Two linear ball bushings share each bore of a sliding carriage, and something has to keep them apart. Their distance decides how well the carriage resists tipping.

The bore is 32 mm. Each bushing is 32 mm outside and 42 mm long. Circlips hold the pair from outside, with their inner faces 50 mm to each side of the bore's middle. A hardened 20 mm rod runs through everything and must never be touched. The piece is pushed in by hand between the bushings.

It feels only the bushings' drag and inertia, less than 20 N along the rod. Expect some oil and dust. Yearly need: 1,600.

The length follows from the circlips: 100 − 2 × 42 = 16 mm, which puts the bushings' centres 58 mm apart. That is the one size that matters, so the ring is parted off and then faced to length.

With less than 20 N to carry, strength decides nothing. I turn a plain ring from 6061-T6, which cuts quickly and doesn't rust in the closed bore.

The outside is 31.8 mm, so it slides into the 32 mm bore by hand and still lies centred within 0.1 mm. The inside is 25 mm. That leaves 2.5 mm all round the rod, far more than the ring can shift, and a 3.4 mm wall that bears on the outer part of the bushings' end faces.

CAD program (CadQuery, mm):

```python
"""Bushing spacer."""

import cadquery as cq

SPACER_L = 16
SPACER_D = 31.8
SPACER_BORE = 25

bore = SPACER_BORE
d = SPACER_D
length = SPACER_L

result = cq.Workplane("XY").circle(d / 2).circle(bore / 2).extrude(length)
```
